Through this flap a user sees the breakers of a wall-mounted socket board, and lifts it to reset one. Sizes in mm from the middle of the hinge axis: x right, y up, z forward.

- Hinge: a 3 mm pin at each of x ±52.7, between lugs 4.9 apart.
- Opening: 116 wide, from y -98.8 to 14.3. The surrounding front curves at radius 300 about a level axis, with its crest at y -43, z 12.5.
- Room behind the flap: down to z -14.5 above y -6.5, to z -1 below y -81.5, and to z -9.5 in a pocket 8.2 wide at each catch lip.
- Gasket to press from 2 to 1.4: 115.6 x 72.2 outside, 3.1 wide, centred at y -44 on a ledge at z 1.5.
- Catch lips: x ±41, edge at y -75.4, z -6, sloping 40 degrees underneath.
- Stop ribs: y 3.2, up to z -10.3. Hold-open ridge: 15.6 wide, crest at y -4.6, z -12.2.
- It opens past 90 degrees with at most 40 N, and stays there.
- IP44 shut, 40 °C.
- Yearly need: 20,000.

One piece has to be clear, seal, and snap in two places. Smoked polycarbonate does all three, injection moulded in a polished tool.

The pane is 115 x 110 and 2 thick, curved to lie flush with the front. Behind it a closed rib presses the gasket. The rib is 0.15 longer than the gasket's set height asks, because the foam pushes the flap forward by the play of its 3.3 mm eyes on the pins.

Two snap arms hold it shut. Each is about 2.2 thick at its root and bends 0.8 over at least 14 mm, so the strain is at most 1.5 x 2.2 x 0.8 / 14² = 1.3%, which polycarbonate stands repeatedly. I estimate 30 N at the grip, still to be tested. The grip is a bridge 8 wide between two finger pockets.

The upper edge reaches 12 mm above the hinge and meets the stop ribs at 100 degrees. Two barbed tongues there have then clicked over the ridge, with a bite of 0.35. Without them the flap would fall shut.

The part in CadQuery (millimetres):

```python
"""Window. The origin is at the middle of the pane's width and height; the hinge axis lies at y 43, z 21.5."""

from math import radians, tan
import cadquery as cq

DRAFT = 0.6
PIN_PLAY = 0.3
WIDTH = 122
CROWN_Z, CROWN_R = 34, 300
WINDOW_W, WINDOW_H, WINDOW_R, WINDOW_Y, PANE = 115, 110, 10, 423, 2
LEDGE_Z = 23
HINGE_FLOOR = 7
CATCH_FLOOR = 12
PIVOT_Y = 43
PIVOT_Z = 21.5
PIVOT_D = 3
EYE_X = 52.7
EYE_T = 3.8
EYE_R = 3.8
STAY_X, STAY_W, STAY_T, STAY_Z, STAY_ROOT = 3.3, 4.5, 1.2, 18.5, 26.5  # two barbed tongues keep the flap open
STAY_BARB = 1.2
CATCH_X, CATCH_Y, CATCH_W, CATCH_T, CATCH_Z = 41, -33.2, 7, 2, 15.5  # catch arms inside the seal
CATCH_ROOT = 29.5
CATCH_RAMP = 40
CATCH_BITE = 0.8
GRIP_W, GRIP_H, GRIP_X, GRIP_Y, GRIP_Z = 28, 9.5, 18, -46, 23
RAIL_Y = 422
WELL_W, WELL_H = 110, 66
FOAM_SET = 1.4


def slab(w, h, r, z0, z1, at=(0, 0), draft=DRAFT):
    """A rounded rectangle on z0, extruded to z1 and narrowing by the draft."""
    outline = cq.Sketch().rect(w, h)
    if r:
        outline = outline.vertices().fillet(r)
    plane = cq.Plane((at[0], at[1], z0), (1, 0, 0), (0, 0, z1 - z0))
    return cq.Workplane(plane).placeSketch(outline).extrude(abs(z1 - z0), taper=draft)


def band(w, h, r, wide, z0, z1, at=(0, 0), draft=0):
    """A closed rib, groove or gasket, given by its outside and its width on z0."""
    hole = wide - lean(abs(z1 - z0), draft)
    return slab(w, h, r, z0, z1, at, draft).cut(slab(w - 2 * hole, h - 2 * hole, r - hole, z1, z0, at, draft))


def lean(height, draft=DRAFT):
    return height * tan(radians(draft))


def pair(x, y=0):
    return [(-x, y), (x, y)]


def crown(under=0):
    """The cylinder on which the surrounding front and the window lie."""
    return cq.Workplane("YZ", origin=(-WIDTH, 0, CROWN_Z - CROWN_R)).circle(CROWN_R - under).extrude(2 * WIDTH)


def prism(corners, length):
    """A polygon in YZ, extruded evenly to both sides of its plane."""
    return cq.Workplane("YZ", origin=(-length / 2, 0, 0)).polyline(corners).close().extrude(length)


top = WINDOW_H / 2

# ramps lead the barb in and out
neck = CATCH_BITE + 0.2
catch = prism(
    [(-0.15, CATCH_ROOT + 1), (-0.05, LEDGE_Z), (neck, CATCH_Z + 2.5), (neck, CATCH_Z + lean(0.2, CATCH_RAMP)), (0, CATCH_Z - lean(CATCH_BITE, CATCH_RAMP)),
     (0, CATCH_Z - 1.1), (neck, CATCH_Z - 3), (CATCH_T - 0.1, CATCH_Z - 3), (CATCH_T + 0.1, CATCH_ROOT + 1)], CATCH_W
).intersect(slab(CATCH_W, 10, 0, CROWN_Z, CATCH_FLOOR))

stay = prism(
    [(-STAY_T, STAY_ROOT + 1.5), (0.3 - STAY_T, STAY_Z - 1), (0.4, STAY_Z - 1), (STAY_BARB, STAY_Z - 0.3),
     (STAY_BARB, STAY_Z), (0.1, STAY_Z + 1.3), (0, STAY_ROOT + 1.5)], STAY_W
).intersect(slab(STAY_W, 10, 0, CROWN_Z, CATCH_FLOOR))

# its web runs from the sealing rib to the upper edge
eye = (
    prism([(-9.5, 12), (-9.5, 7.5), (-2.4, -EYE_R), (2.4, -EYE_R), (8, 4.5), (8, 12)], 2 * EYE_T)
    .edges("|X and <Z").fillet(EYE_R)
    .translate((0, PIVOT_Y, PIVOT_Z))
    .intersect(slab(EYE_T + 2 * lean(CROWN_Z - PIVOT_Z), 30, 0, CROWN_Z, HINGE_FLOOR, (0, PIVOT_Y)))
)

window = (
    slab(WINDOW_W, WINDOW_H, WINDOW_R, LEDGE_Z, CROWN_Z + 1, draft=0)
    .intersect(crown())
    .faces(">Z").edges().fillet(0.7)
    .cut(crown(PANE))
)
# Sealing rib, longer by the hinge's play
window = window.union(
    band(WELL_W + 4.4, WELL_H + 4.4, 3.2, 1.4, CROWN_Z + 1, LEDGE_Z + FOAM_SET - PIN_PLAY / 2, (0, RAIL_Y - WINDOW_Y), DRAFT)
)
# Two finger pockets, with a bridge to pinch between them
for spot in pair(GRIP_X, GRIP_Y):
    window = window.union(slab(GRIP_W + 3, GRIP_H + 3, 3, CROWN_Z, GRIP_Z - 1.5, spot))
    window = window.cut(slab(GRIP_W, GRIP_H, 1.5, CROWN_Z, GRIP_Z, spot))
for x, y, feature in ((EYE_X, 0, eye), (CATCH_X, CATCH_Y, catch), (STAY_X, top, stay)):
    for px, py in pair(x, y):
        window = window.union(feature.translate((px, py, 0)))
window = window.intersect(crown())
pivot = (
    cq.Workplane("YZ", origin=(-WINDOW_W / 2, PIVOT_Y, PIVOT_Z))
    .circle((PIVOT_D + PIN_PLAY) / 2)
    .extrude(WINDOW_W)
)
window = window.cut(pivot)

result = window
```
